Inside a small patrol robot one carrier holds the battery and the main circuit board above the power board, 20,000 a year. From the power board's top face, midway between the axles (x across, y to the tail), screw spigots of 3.4 mm stand 0.6 mm high at (±17, ±10.5), and the main board's underside is 29.1 mm up, with screws at (±13.2, -23) and (±16, 19.5). The battery, up to 19 mm across, 69 mm long and 46 g, slides in from the tail along the centre until its front end is at y = -24.5, against a 12 × 12 mm foam pad squeezed to 3.5 mm; the housing keeps its rear end, motor clamps below reach 6.25 mm up at x = 0, y = ±26, and running into a wall loads the battery with about 6 N. Once the carrier is in, the battery's plug, 9.9 mm long in y, goes down to the power board at (-16.5, 0). Eight leads rise from (16, 1) to the main board, and at the height of the battery's axis an aluminium sheet stands on either side at x = ±21.3.

Height decides the layout. Between the clamps and the main board there are 22.85 mm, and a 19.4 mm bore with 1.2 mm walls takes 21.8. I put the bore's axis 17.65 mm up, which leaves 0.5 mm below and 0.55 above. An axis 0.35 mm lower would leave only 0.15 below, which is too little: a power board of 1.2 mm ± 10 % can lower the frame by 0.12 toward the clamps, and the mouldings' own tolerances take the rest, so some troughs would rest on a clamp. Of the 0.5, the thinnest board leaves 0.38 for the mouldings.

The frame is one ABS moulding, parted at a deck on the bore's axis. Below the deck a trough carries the battery. Above it two hoops, 8 mm wide, keep it down, and windows in the trough let the mould reach into them, so no slide is needed. An upright wall at the front backs the foam pad and takes the 6 N.

Four hollow legs stand on the power board over the spigots. Their screws go down inside the legs and clamp board and frame together, which saves a second set. Four posts rise from the deck to the main board, with pilots for its screws.

CAD program (CadQuery, mm):

```python
"""Inner frame. Trough and two hoops that the 18650 cell slides into from the rear, on four hollow legs, with four posts for the main board. The power board's top face is at z = 29.5."""

import math
import cadquery as cq

PILOT_D, CLEAR_D, BOSS_D, WELL_D, SPIGOT_D = 1.6, 2.3, 4.8, 4.4, 3.4
POWER_T = 1.2
POWER_Z = 28.3
POWER_TOP = POWER_Z + POWER_T
LEGS, LEG_FLOOR = [(x, y) for x in (-17, 17) for y in (-10.5, 10.5)], 2.2
CELL_Y = -24.5
CELL_BORE = 19.4
FRAME_WALL, DECK_Z, DECK_HALF_W, TROUGH_T, TROUGH_END = 1.5, 47.15, 20.9, 1.2, 40  # the trough clears the motor clamps by 0.5
HOOP_YS = (-12, 14)
HOOP_W = 8
MAIN_Z = 58.6
FRONT_POSTS, REAR_POSTS = [(-13.2, -23), (13.2, -23)], [(-16, 19.5), (16, 19.5)]
CELL_PAD = (12, 12)
CELL_PAD_GAP = 3.5
UP = (0, 0, 1)
DOWN = (0, 0, -1)
BACK = (0, 1, 0)


def tan(degrees):
    return math.tan(math.radians(degrees))


def pin(at, way, length, d, draft=0.6):
    """A round boss or core pin, d across at `at`, that narrows along `way` (it widens if the draft is negative)."""
    at, way = cq.Vector(*at), cq.Vector(*way)
    if draft:
        solid = cq.Solid.makeCone(d / 2, d / 2 - length * tan(draft), length, at, way)
    else:
        solid = cq.Solid.makeCylinder(d / 2, length, at, way)
    return cq.Workplane(obj=solid)


def block(xs, ys, zs, draft):
    """A rib or pocket with these sides at its root zs[0], that narrows toward zs[1]."""
    root = cq.Plane((sum(xs) / 2, sum(ys) / 2, zs[0]), (1, 0, 0), UP if zs[1] > zs[0] else DOWN)
    return cq.Workplane(root).rect(xs[1] - xs[0], ys[1] - ys[0]).extrude(abs(zs[1] - zs[0]), taper=draft)


def pilot(at, way, depth):
    """Pilot hole of a 2 mm thread-forming screw, with its lead-in."""
    return pin(at, way, depth, PILOT_D, 0.5).union(pin(at, way, 0.25, PILOT_D + 0.4, 35))


def cell_tube(wall, front, back):
    return pin((0, front, DECK_Z), BACK, back - front, CELL_BORE + 2 * wall, 0)


def hoop_slice(y, half_w, z):
    """The room of a hoop above the deck, or of the window that it is moulded through below."""
    return block((-half_w, half_w), (y - HOOP_W / 2, y + HOOP_W / 2), (DECK_Z, z), math.copysign(2, z - DECK_Z))


front, bore = CELL_Y - CELL_PAD_GAP, CELL_BORE / 2
PAD_WALL = cq.Plane((0, front, DECK_Z), (1, 0, 0), (0, 1, tan(0.6)))

trough = cell_tube(TROUGH_T, front - 3, TROUGH_END + 1).intersect(
    block((-15, 15), (front - FRAME_WALL, TROUGH_END), (DECK_Z, 30), 1)
)
for y in HOOP_YS:
    trough = trough.cut(hoop_slice(y, 15, 30))

deck_length = TROUGH_END - front + 2.5
deck = (
    cq.Sketch()
    .push([(0, TROUGH_END - deck_length / 2)])
    .rect(CELL_BORE + 5.6, deck_length)
    .push([(0, -16.4)])
    .rect(2 * DECK_HALF_W, 20.4)
    .push([(0, 14.6)])
    .rect(2 * DECK_HALF_W, 16.8)
    .reset()
    .clean()
    .vertices()
    .fillet(1.2)
)
frame = (
    cq.Workplane("XY", origin=(0, 0, DECK_Z))
    .placeSketch(deck)
    .extrude(-FRAME_WALL, taper=1)
    .union(trough)
)
for y in HOOP_YS:
    frame = frame.union(cell_tube(TROUGH_T, y - HOOP_W, y + HOOP_W).intersect(hoop_slice(y, 15, MAIN_Z)))
frame = frame.union(block((-bore, bore), (front - FRAME_WALL, front), (DECK_Z, DECK_Z + CELL_PAD[1] / 2 + 0.5), 0.6))
for x, y in LEGS:
    frame = frame.union(pin((x, y, POWER_TOP), UP, DECK_Z - 0.5 - POWER_TOP, WELL_D + 2.2, -1))
for x, y in FRONT_POSTS + REAR_POSTS:
    frame = frame.union(pin((x, y, MAIN_Z), DOWN, MAIN_Z - DECK_Z + 0.5, BOSS_D - 0.3, -0.6))

# room of the cell, behind the drafted pad wall
behind_pad = cq.Workplane(PAD_WALL).rect(40, 40).extrude(80)
frame = frame.cut(cell_tube(0, front - 1, TROUGH_END + 1).intersect(behind_pad))
for y in HOOP_YS:
    frame = frame.cut(hoop_slice(y, bore, 30))
for x, y in LEGS:
    well = (
        pin((x, y, POWER_TOP + LEG_FLOOR), UP, 16, WELL_D, -1)
        .union(pin((x, y, POWER_TOP), UP, 3, CLEAR_D, 0))
        .union(pin((x, y, POWER_TOP), UP, 0.7, SPIGOT_D + 0.2, 3))
    )
    frame = frame.cut(well)
for x, y in FRONT_POSTS + REAR_POSTS:
    frame = frame.cut(pilot((x, y, MAIN_Z), DOWN, 6)).cut(pin((x, y, DECK_Z - FRAME_WALL), UP, 6, 2.3, 1))

result = frame
```
